One wall panel is still missing on the side of our generator set's canopy that has no sockets. It fills the space from the lifting post at x 500 to the alternator door's opening at x 1,106, and from the skid at z 530 to z 2,180 (mm, x from the set's middle, z from the ground).

M8 bolts join it, all 25 mm behind the wall's face:
- to the skid at x 603 and 1,003;
- to the post at z 690, 1,230, 1,770 and 2,030;
- to the frame parts below and above the door at z 610, 1,897 and 2,090.

The roof's skirt is held by M6 screws at z 2,120, x 557, 803 and 1,049, and its gable by one on the post's side at z 2,160, also 25 mm behind the face.

The door's 14 mm wide seal starts 7 mm inside the opening and needs a land 48 mm behind the face. The door's latch hooks behind that land. Inside goes 25 mm of foam against noise. Rain, sun, 120 a year.

At 120 a year a press tool would not pay, so the panel is 2 mm DC01, laser-cut and folded to a pan of 606 x 1,650 mm. It is painted, because bare DC01 would rust in the rain. Its face has no openings apart from the screw holes, which helps to keep noise in.

Three edges have plain flanges 44 mm deep. They stiffen the sheet, hold the bolts 25 mm behind the face, and leave room for the 25 mm foam between them.

The edge at the door goes deeper, to 50 mm, and then turns outward into a 22 mm lip. Its front lies 48 mm behind the face, as the seal needs. The seal covers 7 to 21 mm from the edge, so the lip backs its full width. The same lip is the catch for the latch, which saves a striker plate.

Bolt holes are 10 mm for M8, so neighbouring panels can be lined up. The roof's M6 screws get 8.7 mm holes for pressed-in nuts, because 2 mm sheet is too thin for a thread.

The part in CadQuery (millimetres):

```python
"""Far middle panel, on the side without sockets.

The origin is the middle of the face's lower edge, at x 803 and z 530 of the set.
Here x runs toward the post, against the set's x; y runs into the canopy and z up.
"""

import cadquery as cq

BASE_H = 530
LIFT_X = 390
T, BEND = 2, 4  # sheet, and the outside radius of its bends
FLANGE = 44
DEPTH = 50
LIP = 22
BOLT_IN = 25
WALL_TOP = 2180
WALL_H = WALL_TOP - BASE_H
POST_W = 220
CONTROL_LATCH_X = 1106
SOCKET_BAY = (LIFT_X + POST_W / 2, CONTROL_LATCH_X)
ROOF_SCREW_Z, GABLE_SCREW_Z = 2120, 2160
ROOF_SCREW_X = (-2025, -1677, -1329, -981, -633, -521, -146, 229, 557, 803, 1049, 1156, 1479, 1802, 1914, 2045)
FOOT_BOLT_X = (-1950, -1620, -1290, -1080, -720, -446, 154, 603, 1003, 1229, 1729, 1950)
WALL_SEAM_Z = (690, 1230, 1770, 2030)
DOOR_SEAM_Z = (610, 1897, 2090)
CLINCH_HOLE = {4: 5.4, 5: 6.4, 6: 8.7}


def middle(span):
    return (span[0] + span[1]) / 2


def length(span):
    return span[1] - span[0]


def within(values, span):
    return [v for v in values if span[0] < v < span[1]]


half = length(SOCKET_BAY) / 2
origin = middle(SOCKET_BAY)

# The face with its top and bottom flanges
upright = (
    cq.Workplane("YZ", origin=(-half + BEND, 0, 0))
    .moveTo(FLANGE, WALL_H)
    .lineTo(BEND, WALL_H)
    .tangentArcPoint((-BEND, -BEND))
    .lineTo(0, BEND)
    .tangentArcPoint((BEND, -BEND))
    .lineTo(FLANGE, 0)
    .lineTo(FLANGE, T)
    .lineTo(BEND, T)
    .tangentArcPoint((-T, T))
    .lineTo(T, WALL_H - BEND)
    .tangentArcPoint((T, T))
    .lineTo(FLANGE, WALL_H - T)
    .close()
    .extrude(2 * (half - BEND))
)

# The face with its side flanges, one with a lip outward
across = (
    cq.Workplane("XY", origin=(0, 0, BEND))
    .moveTo(-half - LIP, DEPTH - T)
    .lineTo(-half - T, DEPTH - T)
    .tangentArcPoint((T, -T))
    .lineTo(-half, BEND)
    .tangentArcPoint((BEND, -BEND))
    .lineTo(half - BEND, 0)
    .tangentArcPoint((BEND, BEND))
    .lineTo(half, FLANGE)
    .lineTo(half - T, FLANGE)
    .lineTo(half - T, BEND)
    .tangentArcPoint((-T, -T))
    .lineTo(-half + BEND, T)
    .tangentArcPoint((-T, T))
    .lineTo(-half + T, DEPTH - BEND)
    .tangentArcPoint((-BEND, BEND))
    .lineTo(-half - LIP, DEPTH)
    .close()
    .extrude(WALL_H - 2 * BEND)
)

# Holes for the foot bolts, seam bolts and roof screws
foot_bolts = (
    cq.Workplane("XY")
    .pushPoints([(origin - x, BOLT_IN) for x in within(FOOT_BOLT_X, SOCKET_BAY)])
    .circle(10 / 2)
    .extrude(T)
)
roof_screws = (
    cq.Workplane("XZ")
    .pushPoints([(origin - x, ROOF_SCREW_Z - BASE_H) for x in within(ROOF_SCREW_X, SOCKET_BAY)])
    .circle(CLINCH_HOLE[6] / 2)
    .extrude(-T)
)
post_bolts = (
    cq.Workplane("YZ", origin=(half - BEND, 0, 0))
    .pushPoints([(BOLT_IN, z - BASE_H) for z in WALL_SEAM_Z])
    .circle(10 / 2)
    .extrude(2 * BEND)
)
gable_screw = (
    cq.Workplane("YZ", origin=(half - BEND, 0, 0))
    .center(BOLT_IN, GABLE_SCREW_Z - BASE_H)
    .circle(CLINCH_HOLE[6] / 2)
    .extrude(2 * BEND)
)
door_bolts = (
    cq.Workplane("YZ", origin=(-half - BEND, 0, 0))
    .pushPoints([(BOLT_IN, z - BASE_H) for z in DOOR_SEAM_Z])
    .circle(10 / 2)
    .extrude(2 * BEND)
)

result = (
    upright.union(across)
    .cut(foot_bolts)
    .cut(roof_screws)
    .cut(post_bolts)
    .cut(gable_screw)
    .cut(door_bolts)
)
```
